- The upper surface of an unmanned aircraft's right wing panel, 2,070 mm from root to tip joint.
- Datum: on the root face, 14 mm ahead of the leading edge, on the plane where upper and lower skin meet. Distances run aft, outboard and up, in mm.
- Leading edge: 14 aft at the root, 27 at 350 out, 88 at 1,400, 170 at 2,070.
- Main spar: centred 235 aft, top at 44 up at the root and 31.6 at 2,040 out.
- Rear spar: 452 to 456 aft, top at about 14.
- Ribs at 0, 320, 700, 1,100 and 1,560 out. Foam 8 thick supports the skin between them.
- Flap and aileron turn about a line 468 aft and 5 up, with noses of 10 radius.
- Two servo covers, 77.4 lengthwise × 115.4 along the span, lie flush. They are centred 403 aft, at 452 and 1,422 out.
- Air load at 3.8 g: about 1.7 kPa. Its twist at the root: 94 N·m.
- Sun, rain, −20 to +40 °C. Yearly number: 40.

Spars and ribs carry the bending; the skin holds the shape, passes 1.7 kPa to them and, bonded to the main spar and the lower skin, carries the twist, for which the spar alone is too soft. Ahead of the main spar they enclose about 12,000 mm² at the root, so the shear in the skin is 94,000 / (2 × 12,000 × 1.5) = 2.6 MPa, about a tenth of what ASA bears. That allows 1.5 mm ASA sheet, formed hot over one tool, trimmed and painted. ASA stands sunlight, and the tool is cheap enough for 40 a year.

The section is an open curve without undercuts, so the sheet lifts off the tool. Its crest, over the main spar, is 46 mm high at the root and 33.5 mm at the tip joint. From 360 mm aft the surface runs straight, so the servo covers lie on a flat.

The skin ends 461 mm aft. It is bonded to the rear spar and stops short of the hinge line. At the leading edge its rim leaves half of a 0.18 mm glue line to the lower skin.

Both servo openings, 78 × 116 mm, are cut after forming. Their inboard corners have a radius of about 33 mm and the outboard ones 6 mm.

CAD program (CadQuery, mm):

```python
"""Right upper skin."""

import cadquery as cq

RIM_BOND = 0.18  # glue line between the rims of two formed shells
WING_SKIN = 1.5
PANEL = 2070
CREST_X, WEDGE_X, SKIN_END, HINGE_X = -235, -360, -461, -468
HINGE_Z, SKIN_END_HALF = 5, 10.3
LEADING = [(0, -14), (350, -27), (850, -51), (1400, -88), (1870, -141), (2070, -170), (2150, -191), (2215, -226), (2280, -282), (2325, -342), (2355, -402), (2370, -440)]
SLOPE, CREST_ROOT, CREST_TIP = 0.13, 46, 33.5
SERVO_Y = (488, 1458)
OPENING = (26, 104, -94, 22)


def slopes_of(rows):
    gaps = [b[0] - a[0] for a, b in zip(rows, rows[1:])]
    rates = [(b[1] - a[1]) / h for a, b, h in zip(rows, rows[1:], gaps)]
    inner = [3 * (g + h) / ((2 * h + g) / p + (h + 2 * g) / q) if p * q > 0 else 0
             for p, q, g, h in zip(rates, rates[1:], gaps, gaps[1:])]
    return gaps, [rates[0], *inner, rates[-1]]


def table(rows, x):
    """The value at x, on a curve that passes through the given rows and never overshoots them."""
    gaps, slopes = slopes_of(rows)
    if not rows[0][0] <= x <= rows[-1][0]:
        k = 0 if x < rows[0][0] else -1
        return rows[k][1] + slopes[k] * (x - rows[k][0])
    k = max(i for i in range(len(gaps)) if rows[i][0] <= x)
    t, h = (x - rows[k][0]) / gaps[k], gaps[k]
    a, b, p, q = rows[k][1], rows[k + 1][1], slopes[k], slopes[k + 1]
    return (1 + 2 * t) * (1 - t) ** 2 * a + t * (1 - t) ** 2 * h * p + t * t * (3 - 2 * t) * b + t * t * (t - 1) * h * q


def steps(first, last, count):
    return [first + (last - first) * k / count for k in range(count + 1)]


def bezier(corners, t):
    while len(corners) > 1:
        corners = [a + (b - a) * t for a, b in zip(corners, corners[1:])]
    return corners[0]


def wedge_z(x):
    """The height of the wing's flat rear part."""
    return HINGE_Z + SKIN_END_HALF + SLOPE * (x - SKIN_END)


def crest_z(y):
    return CREST_ROOT + (CREST_TIP - CREST_ROOT) * y / PANEL


def wing_foil(y, depth, end_x):
    """The upper side of the aerofoil, so deep under its surface, as runs from the leading edge over the crest and along the flat wedge."""
    lead = cq.Vector(table(LEADING, y), y, 0)
    crest = cq.Vector(CREST_X, y, crest_z(y))
    wedge = cq.Vector(WEDGE_X, y, wedge_z(WEDGE_X))
    end = cq.Vector(end_x, y, wedge_z(end_x))
    nose = [lead, lead + cq.Vector(0, 0, 0.62 * crest.z), crest + cq.Vector(0.55 * (lead.x - crest.x), 0, 0), crest]
    back = [crest, crest + cq.Vector((wedge.x - crest.x) / 3, 0, 0), wedge + (wedge - end) * ((crest.x - wedge.x) / 3 / (wedge.x - end.x)), wedge]

    def sunk(corners, t):
        way = (bezier(corners, t + 1e-4) - bezier(corners, t - 1e-4)).normalized()
        return bezier(corners, t) + cq.Vector(-way.z, 0, way.x) * depth

    over = [sunk(nose, t * (0.5 + 0.5 * t)) for t in steps(0, 1, 12)]
    down = [sunk(back, t) for t in steps(0, 1, 5)]
    over[0], down[0] = lead - cq.Vector(depth, 0, 0), over[-1]
    last = down[-1]
    return over, down, last + (end - wedge) * ((end.x - last.x) / (end.x - wedge.x))


WING_STATIONS = steps(-30, PANEL + 30, 14)


def half_body(depth, end, below):
    """The upper side of the wing, so deep under its surface, closed a little beyond the plane where the skins meet."""
    def section(y):
        over, down, tail = wing_foil(y, depth, end)
        corners = [down[-1], tail, cq.Vector(end - 1, y, -below), cq.Vector(over[0].x + 0.5, y, -below), over[0]]
        curves = [cq.Edge.makeSpline(run, parameters=[float(k) for k in range(len(run))]) for run in (over, down)]
        lines = [cq.Edge.makeLine(a, b) for a, b in zip(corners, corners[1:])]
        return cq.Wire.assembleEdges(curves + lines)

    return cq.Workplane(obj=cq.Solid.makeLoft([section(y) for y in WING_STATIONS]))


# The servo openings on top
x0, x1, y0, y1 = OPENING
servo_opening = (
    cq.Sketch()
    .rect(x1 - x0, y1 - y0)
    .vertices("<Y").fillet((x1 - x0) * 0.42)
    .reset()
    .vertices(">Y").fillet(6)
    .reset()
)
servo_openings = (
    cq.Workplane("XY")
    .pushPoints([(HINGE_X + (x0 + x1) / 2, y + (y0 + y1) / 2) for y in SERVO_Y])
    .placeSketch(servo_opening)
    .extrude(80)
)

panel_block = cq.Workplane("XY", origin=(SKIN_END, 0, RIM_BOND / 2)).box(
    10 - SKIN_END, PANEL, 80 - RIM_BOND / 2, centered=False
)
wing_room = half_body(WING_SKIN, SKIN_END - 12, 6)

wing_skin = (
    half_body(0, SKIN_END - 8, 4)
    .intersect(panel_block)
    .cut(wing_room)
    .cut(servo_openings)
)

result = wing_skin.mirror("XZ")
```
